Disinfectant mist rises through the pole of a cleaning robot's mast and has to be shared among four outlet tubes. The head joins pole and tubes.

- Pole: aluminium tube, 70 mm outside, 3 mm wall, upright. Its top end is the datum.
- Outlet tubes: 20 mm outside. Their axes meet on the pole's axis 32 mm above the datum, rise outward at 32 degrees and stand 90 degrees apart, the first 28 degrees ahead of the transverse line.
- Condensed liquid must run back down the pole.
- Load: 100 N sideways at a tube's tip, 133 mm above the datum.
- Wet with disinfectant; in plain view.
- 200 a year.

Everything but the outlets is round about one axis, so the head is turned from 6061-T6 bar, bored, and then drilled for the tubes in a jig. At 200 a year that needs no casting tool.

A socket 70.2 mm wide and 30 mm deep goes over the pole and is glued. The side load gives 100 × (133 + 15) = 14.8 N m at its middle, and 14,800 / (70 × 30² / 6) = 1.4 MPa at its ends, little for a structural adhesive. A 1 mm bevel at the mouth leads the pole in.

Above the shoulder a 40 mm bore forms the chamber, closed by 20 mm of metal on top. The outside is 76 mm, which leaves 18 mm of wall under the four 20.1 mm holes that hold the tubes; from about the middle of their mouths upward it tapers to 54 mm. The holes fall inward and the chamber opens downward, so liquid drains into the pole.

The tubes are glued in too, and their joints are loaded harder than the pole's. Each tube starts 26 mm from the point where the axes meet and ends 190 mm from it. The head's round side cuts the holes aslant, so the tube's wall is held over 13 to 17 mm, about 15 on average. The side load gives 100 × (190 - 34) = 15.6 N m at the middle of that length, and 15,600 / (20 × 15² / 6) = 21 MPa at its ends. It presses the tube against the aluminium through 0.05 mm of glue, and both can bear that.

Many disinfectants stain and pit bare aluminium, so the head must be anodised all over once it is drilled, before it is glued. Its outside is then painted like the rest of the mast, with the socket and the holes kept free of paint for the glue.

The model, in CadQuery:

```python
"""Mist head. z = 0 is its lower edge, 30 below the pole's top end, and -y is ahead. POLE_TOP, COLLAR_Z and NOZZLE_Z are heights above the floor."""

import math
import cadquery as cq

POLE_D = 70
POLE_TOP = 1790
COLLAR_Z = 1760
HEAD_HIGH = 120
NOZZLE_D = 20
NOZZLE_RISE = 32
NOZZLE_TURN = 28
NOZZLE_Z = 1822


def sin(angle):
    return math.sin(math.radians(angle))


def cos(angle):
    return math.cos(math.radians(angle))


def ring(radius, count, first=0):
    return [(radius * cos(first + 360 * k / count), radius * sin(first + 360 * k / count)) for k in range(count)]


NOZZLE_WAYS = [(x, y, sin(NOZZLE_RISE)) for x, y in ring(cos(NOZZLE_RISE), 4, -NOZZLE_TURN)]
HEAD_OUTSIDE = [(37, 0), (38, 1), (38, 84), (27, 104), (27, HEAD_HIGH - 3), (24, HEAD_HIGH)]
HEAD_INSIDE = [(POLE_D / 2 + 1.1, 0), (POLE_D / 2 + 0.1, 1), (POLE_D / 2 + 0.1, POLE_TOP - COLLAR_Z), (20, POLE_TOP - COLLAR_Z), (20, 100)]

result = (
    cq.Workplane("XZ")
    .polyline([*HEAD_OUTSIDE, (0, HEAD_HIGH), (0, HEAD_INSIDE[-1][1]), *HEAD_INSIDE[::-1]])
    .close()
    .revolve(360, (0, 0), (0, 1))
)
for way in NOZZLE_WAYS:
    nozzle_hole = (
        cq.Workplane(cq.Plane(origin=(0, 0, NOZZLE_Z - COLLAR_Z), normal=way))
        .workplane(offset=10)
        .circle((NOZZLE_D + 0.1) / 2)
        .extrude(60)
    )
    result = result.cut(nozzle_hole)
```
